This nose carries a pipette's throwaway tip and houses its piston and seal. Depths are from the frame's lower face.

- **Tip fit:** 6.8 mm diameter at the end, 99.5 mm down, widening 0.07 mm per mm for 13 mm.
- **Frame:** a 16 x 1 mm internal thread, 9 mm long, above the face.
- **Piston:** 9.26 mm; its end, tapered for 1.2 mm, moves between 2.7 and 22 mm down.
- **Seal:** an O-ring, 9 x 1.5 mm, held down by a bush, 11.8 mm at its nose and 12.2 mm above, under an 11.8 mm spring.
- **Ejector sleeve outside:** hollow 19.6 mm wide for 9 mm, 15.8 mm to 21 mm down, 9.5 mm at 28 mm, 8 mm at 88 mm.

The handle's rim is 11 mm down. With the sleeve off, a spanner must unscrew the nose. Keep the trapped air small. It takes 50 N lengthwise, sample vapour, and 121 °C steam for 20 minutes. We make 50,000 yearly.

Steam and vapour decide the material: PVDF, moulded in one piece with its thread.

The O-ring stands in an 11.9 mm gland, which leaves it 1.32 mm, about 11% squeeze once stretched. The gland's floor is 0.8 mm down, so the piston's tapered end always stays below the ring. The cylinder itself doesn't seal. It can taper for the mould, from 10.06 to 9.66 mm, and still clear the piston by 0.2 mm a side. It ends 0.5 mm past the piston's lowest point.

Below a short funnel, a passage 3.6 to 5.2 mm wide runs to the end and holds only about 1.1 mL of air. It is cored from both ends.

An 18.4 mm flange stops against the frame. Below it a 13 mm hexagon reaches 4.5 mm out of the handle for the spanner, and its 15 mm corners fit inside the sleeve.

The end has a 0.3 mm rounding for the tip. The flat ring left, 6.2 mm outside and 4.2 mm inside, is 16 mm², so 50 N gives 3 MPa.

The part in build123d (millimetres):

```python
"""Tip cone. Heights are measured upward from the handle's rim; the frame's lower face is at z = 11."""

from build123d import *

PISTON_D = 9.26
FRAME_Z = 11
GUIDE_R = 6.2
CONE_END, CONE_D, CONE_TAPER, CONE_SEAT = -88.5, 6.8, 0.07, 13
CONE_THREAD = 16
CONE_TOP = 19
SHANK_D, CYLINDER_D, CONE_FLANGE_D, CONE_AF, CONE_HEX_Z = 8.8, 12.4, 18.4, 13, -4.5
GLAND_Z, GLAND_D, GLAND_H, CHAMBER_Z = 10.2, 11.9, 3, -11.5


def section(*points):
    """A closed outline in the XZ plane, to revolve or extrude."""
    with BuildSketch(Plane.XZ) as sketch:
        Polygon(*points, align=None)
    return sketch.sketch


def cone_rooms():  # spring guide, gland, cylinder and air passage from above, the passage's end from below
    seat, r, meet = GLAND_Z + GLAND_H, PISTON_D / 2 + 0.2, CONE_END + 30
    with BuildPart() as upper:
        revolve(section((0, CONE_TOP), (GUIDE_R + 0.3, CONE_TOP), (GUIDE_R + 0.05, CONE_TOP - 0.6), (GUIDE_R, seat + 0.4), (GLAND_D / 2, seat),
                        (GLAND_D / 2, GLAND_Z), (r + 0.2, GLAND_Z), (r, CHAMBER_Z), (2.6, CHAMBER_Z - 3), (2, meet), (0, meet)), Axis.Z)
    with BuildPart() as lower:
        revolve(section((0, meet), (1.8, meet), (2.1, CONE_END), (0, CONE_END)), Axis.Z)
    return upper.part, lower.part


flange = FRAME_Z - 1.5
steps = [(CONE_D, CONE_END), (CONE_D + CONE_TAPER * CONE_SEAT, CONE_END + CONE_SEAT), (SHANK_D, CHAMBER_Z - 4), (CYLINDER_D, CHAMBER_Z - 0.5),
         (CYLINDER_D + 0.4, flange), (CONE_FLANGE_D, flange), (CONE_FLANGE_D, FRAME_Z), (CONE_THREAD, FRAME_Z), (CONE_THREAD, CONE_TOP)]
with BuildPart() as cone:
    revolve(section((0, CONE_END), *((d / 2, z) for d, z in steps), (0, CONE_TOP)), Axis.Z)
    fillet(cone.edges().sort_by(Axis.Z)[0], 0.3)
    with BuildSketch(Plane.XY.offset(CONE_HEX_Z)):  # stands out of the handle for a spanner
        RegularPolygon(CONE_AF / 2, 6, major_radius=False)
    extrude(amount=flange - CONE_HEX_Z)
    add(cone_rooms(), mode=Mode.SUBTRACT)

result = cone.part
```
